A low vehicle has a touchscreen in its upright front panel, and people read it standing. This part holds the screen behind the panel. Datum: centre of the panel's rear face.

1. The panel's window is 150 × 108 mm, centred 8 mm up, which is 296 mm above the ground.
2. The screen has a 136 × 94 × 5 mm bezel and a body of 114 × 82 mm, 30 mm deep. Four M3 threads in the bezel's back, on 126 × 70 mm, are 4.2 mm deep.
3. It should lean back and stay wholly behind the panel.
4. Two buttons with M22 barrels pass at x −108, y 42 and −34; a button and a lamp with M16 barrels at x 104, y 24 and −12. Their nuts tighten from behind.
5. The part goes through a 276 × 132 mm opening in the nose. Behind it is 100 mm of free depth.
6. Dust must not pass between window and screen surround.

Sixty are wanted each year.

The shape is a tilted box with a flange, and at 60 a year a mould would not pay. Nylon powder printing makes it in one piece, with no joints in its own walls. Two joints remain, flange to panel and bezel to floor, and bare they would miss the need on dust: the flange is clamped only near its ends, 212 mm apart, and a print this long can bow by some tenths. So both get a thin bead of neutral silicone all round at assembly. One runs round the window, where it has only the wall's 2.5 mm edge to lie on along the top; the other lies in the corner between floor and bezel edge, and is laid once the screen's screws are tight. To change the screen, a blade cuts that second bead through the 7 mm gap round the bezel.

The floor leans back 5° and lies 13 mm behind the panel at its centre. The bezel's lower edge then stays about 4 mm behind the panel, and the whole glass shows to eyes 1.6 m up from 0.9 m away. So low down, a steeper and deeper seat hides part of the screen: at 11° and 18 mm, with the same eyes 1 m away, the window's top edge covers the upper 7 mm of the 70 mm glass. The pocket's inside matches the window, and its floor has a 115 × 83 mm opening for the screen's body.

The flange measures 256 × 129 mm, so it passes the nose opening with 1.5 mm above and below. The four controls go through it and their nuts clamp it to the panel, which saves separate screws.

Walls are 2.5 mm. With M3 × 6 screws that leaves 3.5 mm in the screen's threads, short of their bottom.

CAD program (build123d, mm):

```python
"""Screen pocket."""

from functools import cache
from build123d import *

class NOSE:
    """The nose's opening: width, height, and its middle above the ground."""
    window = (276, 132, 288)


class CONTROL:
    """The control panel; its heights count from the ground."""
    w, h, z, screws = 304, 152, 288, (290, 138)
    window, window_z = (150, 108), 296
    big, small = [(108, 330), (108, 254)], [(-104, 276), (-104, 312)]


class SCREEN:
    """The screen, and how the pocket holds it."""
    w, h, bezel, glass = 136, 94, 5, (110, 70)
    body, holes = (114, 82, 30), (126, 70)
    tilt, sink, wall = 5, 13, 2.5


CLEAR = {2: 2.4, 2.5: 2.9, 3: 3.4, 4: 4.5, 5: 5.5, 6: 6.6, 8: 9, 10: 11}
DOWN = (Align.CENTER, Align.CENTER, Align.MAX)


def grid(dx, dy, z=0):
    """Places at the corners of a rectangle."""
    return [Pos(x, y, z) for x in (-dx / 2, dx / 2) for y in (-dy / 2, dy / 2)]


def drill(places, d, depth):
    with Locations(*places):
        Cylinder(d / 2, depth, align=DOWN, mode=Mode.SUBTRACT)


def pierce(points, d):
    """Holes in a sketch."""
    with Locations(*points):
        Circle(d / 2, mode=Mode.SUBTRACT)


def button_holes():
    pierce([(-y, z - CONTROL.z) for y, z in CONTROL.big], 22.3)
    pierce([(-y, z - CONTROL.z) for y, z in CONTROL.small], 16.2)


SCREEN_SEAT = Pos(0, CONTROL.window_z - CONTROL.z, -SCREEN.sink) * Rot(-SCREEN.tilt, 0, 0)


@cache
def make_screen_pocket():
    """Lies behind the control panel, under the buttons' nuts, and holds the screen leaning back. Silicone seals it to panel and bezel."""
    (w, h), t, rise = CONTROL.window, SCREEN.wall, CONTROL.window_z - CONTROL.z
    with BuildPart() as pocket:
        with Locations((0, rise, 0)):
            Box(w + 2 * t, h + 2 * t, 3 * SCREEN.sink, align=DOWN)
        split(bisect_by=Plane(SCREEN_SEAT * Pos(0, 0, -t)))
        with BuildSketch():
            RectangleRounded(NOSE.window[0] - 20, NOSE.window[1] - 3, 12)
            button_holes()
        extrude(amount=-t)
        with BuildPart(mode=Mode.SUBTRACT):
            with Locations((0, rise, 0)):
                Box(w, h, 3 * SCREEN.sink, align=DOWN)
            split(bisect_by=Plane(SCREEN_SEAT))
        with Locations(SCREEN_SEAT):
            Box(SCREEN.body[0] + 1, SCREEN.body[1] + 1, t, align=DOWN, mode=Mode.SUBTRACT)
        drill([SCREEN_SEAT * at for at in grid(*SCREEN.holes)], CLEAR[3], t)
    return pocket.part


result = make_screen_pocket()
```
